When a power module is pushed home, this piece springs into a window in the cage and holds it there. It rides on a flat spring inside the module's wall. Datum: the spring's outer face, at the cage's catching edge; x outward, y forward, z up, in mm.
- The spring is 1 thick, with two 2.5 holes at y -2.3 and -6.7, z 0.
- The module's outer surface is at x 2.4. The piece may stand at most 2.5 beyond it.
- The opening in the module's wall runs forward from y -10, and from z -3.3 to 3.4.
- On the way in, the cage's edge meets the piece from the rear and must push it inward.
- Once home, it takes an 80 N tug on its front.
- Quantity: 20,000 a year, each cycled at every swap.

This small solid has a curved ramp and two pegs, which suits zinc die casting, with nickel plating against wear. The mould parts at the face that lies on the spring, so hump and pegs draw in opposite directions.

It is 4.5 high, which puts 2.1 mm outside the module, and 5.6 wide, with at least 0.5 to the opening above and below. The rear toe is 1.5 high and stays inside the wall. From there an arc rises to the crest, and the cage's edge meets it at a little under 40 degrees.

The front is upright apart from 1.5 degrees of draft. Its top corner is rounded at 1.3 mm. That leaves 0.8 mm of upright face outside the module, so the gap to the cage wall must stay smaller than that.

The two 2.4 mm pegs share the tug at about 9 MPa in shear and keep the tooth from turning. Their ends are staked to 3.4 mm heads behind the spring.

CAD program (CadQuery, mm):

```python
"""Latch tooth. A rounded hump: a long ramp behind, and in front the face that catches. x = 0 lies on the leaf.

Drawn as fitted, with the pegs staked. For the casting, set staked = False: the pegs are then straight and 2.2 long."""

from math import radians, tan
import cadquery as cq

LEAF_T = 1
TOOTH_L = 9
TOOTH_W = 5.6
TOOTH_H = 4.5
TOOTH_TOE = 1.5
TOOTH_CREST = 2
TOOTH_NOSE = 1.3
TOOTH_EDGE = 1.2
TOOTH_DRAFT = 1.5
PEGS = (-2.3, -6.7)
PEG_D = 2.4
PEG_HEAD = (3.4, 0.6)
staked = True

lean, (head_d, head_h) = TOOTH_H * tan(radians(TOOTH_DRAFT)), PEG_HEAD
crest, half = (TOOTH_H, -TOOTH_CREST), TOOTH_W / 2

tooth = (
    cq.Workplane("XY")
    .moveTo(0, -TOOTH_L)
    .lineTo(0, 0)
    .lineTo(TOOTH_H, -lean)
    .lineTo(*crest)
    .tangentArcPoint((TOOTH_TOE, lean - TOOTH_L), relative=False)
    .close()
    .extrude(half, both=True)
    .edges("|Z").edges(">X").edges(">Y")
    .fillet(TOOTH_NOSE)
)
flanks = (
    cq.Workplane("XZ")
    .polyline([(0, -half), (TOOTH_H, lean - half), (TOOTH_H, half - lean), (0, half)])
    .close()
    .extrude(TOOTH_L)
)
tooth = (
    tooth.intersect(flanks)
    .edges()
    .filter(lambda edge: abs(edge.Center().z) > 1 and edge.Center().x > TOOTH_TOE)
    .fillet(TOOTH_EDGE)
)

peg_points = [(y, 0) for y in PEGS]
peg_l = LEAF_T + (0 if staked else head_h * (head_d / PEG_D) ** 2)
tooth = tooth.union(cq.Workplane("YZ").pushPoints(peg_points).circle(PEG_D / 2).extrude(-peg_l))
if staked:
    heads = (
        cq.Workplane("YZ")
        .workplane(offset=-LEAF_T)
        .pushPoints(peg_points)
        .circle(head_d / 2)
        .extrude(-head_h)
    )
    tooth = tooth.union(heads)

result = tooth
```
